Closing the mouth of a press cylinder, this piece guides a hard-chromed 32 mm ram, seals it at up to 28 MPa and ends its stroke. From the cylinder's rim downwards there is an M45 x 1.5 thread 18 mm deep and a 42 mm bore from 23 to 39 mm, and the ram's 36 mm collar has to stop at 38 mm; above the rim the cap stands in a 54 mm bore, and a die holder comes down to 14.5 mm. A spring of only 111 N brings the ram home, electrolyte may run down the ram, and 300 caps are made a year.

The ram rubs directly on this part, so I turn it from ductile iron, whose graphite helps a chromed rod to slide in oil. The 32 mm bore guides the ram over 28 mm below the seal and 8.5 mm above it.

The seal's groove is 37.3 mm across, which squeezes a 3 mm O-ring by only 11%, so the weak spring can still return the ram. The groove also has room for a backup ring on the side away from the oil. A wiper's groove above it keeps electrolyte out.

The nose ends 38 mm below the rim and is itself the stop. With the ram against it, oil pushes on the full 42 mm: 28 x 1,385 = 38.8 kN. About 11.7 mm of full thread takes that. Its ridges would strip at 43.4 mm across, where they fill three quarters of the length: 38,800 / (0.75 x 3.14 x 43.4 x 11.7) = 32 MPa of shear, which is little for ductile iron. The nose has its own O-ring groove, again with a backup ring, because the cylinder's mouth swells under pressure.

The head is 11 mm high and clears the die holder by 3.5 mm. Two opposite notches take a pin spanner.

The model, in build123d:

```python
"""Top cap. Guides and seals the ram, and stops it at full stroke."""

import math
from build123d import *

RUN = 0.04  # running or locating clearance, taken off the shaft
BREAK = 0.3
EDGE = 0.5
BEVEL = 1
FINE = 1.5
STROKE = 30
CYL_Z = 22
CYL_H = 86
CYL_FLOOR = 8
CAP_D, CAP_T, CAP_THREAD, CAP_THREAD_L, CAP_NOSE_D = 53.5, 11, 45, 17, 42
CAP_RING = (38, 2.5)
CAP_RING_Z = -29
CAP_NOTCH_D = 6.35
CAP_NOTCH_H = 5
RAM_D = 32
RAM_COLLAR_H = 7.5
SEAL_GROOVE_D = 37.3
SEAL_Z = -10
SEAL_W = 3.5
BACKUP_T = 1.5
WIPER_Z = 3.5
WIPER_D = 40
WIPER_W = 5
WIPER_MOUTH = 37.5
SPRING_SEAT_T = 2.5
FLOOR_Z, CAP_Z = CYL_Z + CYL_FLOOR, CYL_Z + CYL_H
RAM_Z = FLOOR_Z + SPRING_SEAT_T
CAP_L = CAP_Z - (RAM_Z + RAM_COLLAR_H + STROKE)  # the cap's nose stops the ram's collar
GROOVE_W = {1.5: 2, 1.8: 2.4, 2: 2.6, 2.5: 3.3}  # by the O-ring's cord
UP = (0, 0, 1)
ON_PLANE = (Align.CENTER, Align.CENTER, Align.MIN)


def outline(points, at=(0, 0, 0), way=UP):
    corners = [Vector(p[0] / 2, p[1]) for p in points]
    path = []
    for k, (point, corner) in enumerate(zip(points, corners)):
        beside = corners[k - 1], corners[(k + 1) % len(corners)]
        path += [corner + (other - corner).normalized() * point[2] for other in beside] if len(point) > 2 else [corner]
    frame = Plane(origin=at, z_dir=way)
    with BuildSketch(Plane(origin=at, x_dir=frame.x_dir, z_dir=-frame.y_dir)) as half:
        Polygon(*path, align=None)
    return half.sketch


def stud(d, pitch, shoulder, length):
    """A male thread from its relief at the shoulder to its chamfered tip; a negative length points down."""
    root, step = d - 1.5 * pitch, math.copysign(pitch, length)
    return [(root, shoulder), (root, shoulder + 2 * step), (d, shoulder + 2.75 * step), (d, shoulder + length - 0.75 * step), (root, shoulder + length)]


def ring_groove(d, ring, middle, backup=0):
    """backup: the thickness of a backup ring above the O-ring."""
    low, high = middle - GROOVE_W[ring[1]] / 2, middle + GROOVE_W[ring[1]] / 2 + backup
    return [(d, low), (ring[0], low), (ring[0], high), (d, high)]


def step(d, start, end):
    return [(d, start), (d, end)]


nose, seal_top, wiper_top = CAP_NOSE_D - RUN, SEAL_Z + SEAL_W + BACKUP_T, WIPER_Z + WIPER_W
with BuildPart() as cap:
    revolve(outline([(RAM_D, -CAP_L, BREAK), (nose, -CAP_L, BEVEL), *ring_groove(nose, CAP_RING, CAP_RING_Z, BACKUP_T), (nose, -CAP_THREAD_L),
                     *stud(CAP_THREAD, FINE, 0, -CAP_THREAD_L)[::-1], (CAP_D, 0), (CAP_D, CAP_T, EDGE), *step(WIPER_MOUTH, CAP_T, wiper_top),
                     *step(WIPER_D, wiper_top, WIPER_Z), *step(RAM_D, WIPER_Z, seal_top), *step(SEAL_GROOVE_D, seal_top, SEAL_Z), (RAM_D, SEAL_Z)]), Axis.Z)
    with Locations((0, 0, CAP_T - CAP_NOTCH_H)), PolarLocations(CAP_D / 2, 2, 90):  # notches for a pin spanner
        Cylinder(CAP_NOTCH_D / 2, CAP_NOTCH_H, align=ON_PLANE, mode=Mode.SUBTRACT)

result = cap.part
```
